One conductor joins the earth springs of all eight outlets in a power strip. Taking the first outlet's centre as zero, the springs sit every 43 mm up to 301; they are 0.8 mm phosphor bronze, cross the conductor at 45 degrees in front of it and are joined to it for good. Insulating shields round the live pins leave it a lane 5.7 mm wide, the supply cord's earth core arrives some 30 mm before the first outlet and a lead to the metal case leaves some 30 mm beyond the last, both soldered; it should add no more than 10 milliohms, and 50,000 are needed a year.

A straight strip does the whole job, so the questions are metal and section. Copper conducts best but draws heat out of a spot weld, and there are eight springs to weld on. Brass C260 welds well to bronze and takes solder.

At 5.3 mm wide it clears the shields by 0.2 to each side. With a thickness of 1 mm and a length of 365, its resistance is 0.062 x 0.365 / 5.3 = 4.3 milliohms, under half of what is allowed.

It runs 33.5 mm past the first spring and 30.5 past the last, to where the two wires come. Each end has a 1.8 mm eye, 2.5 from the edge, to hold the wire while it is soldered. The width is constant, so the bar is simply pierced and sheared from slit coil.

The part in CadQuery (millimetres):

```python
"""Earth bar; x = 0 is its end at the supply cord, 33.5 before the first outlet's centre."""

import cadquery as cq

EARTH_W, EARTH_T = 5.3, 1  # lies between the shields round the live pins
EARTH_L = 365
EYE_D, EYE_END = 1.8, 2.5  # solder eyes

result = (
    cq.Workplane("XY")
    .box(EARTH_L, EARTH_W, EARTH_T, centered=(False, True, False))
    .cut(
        cq.Workplane("XY")
        .pushPoints([(EYE_END, 0), (EARTH_L - EYE_END, 0)])
        .circle(EYE_D / 2)
        .extrude(EARTH_T)
    )
)
```
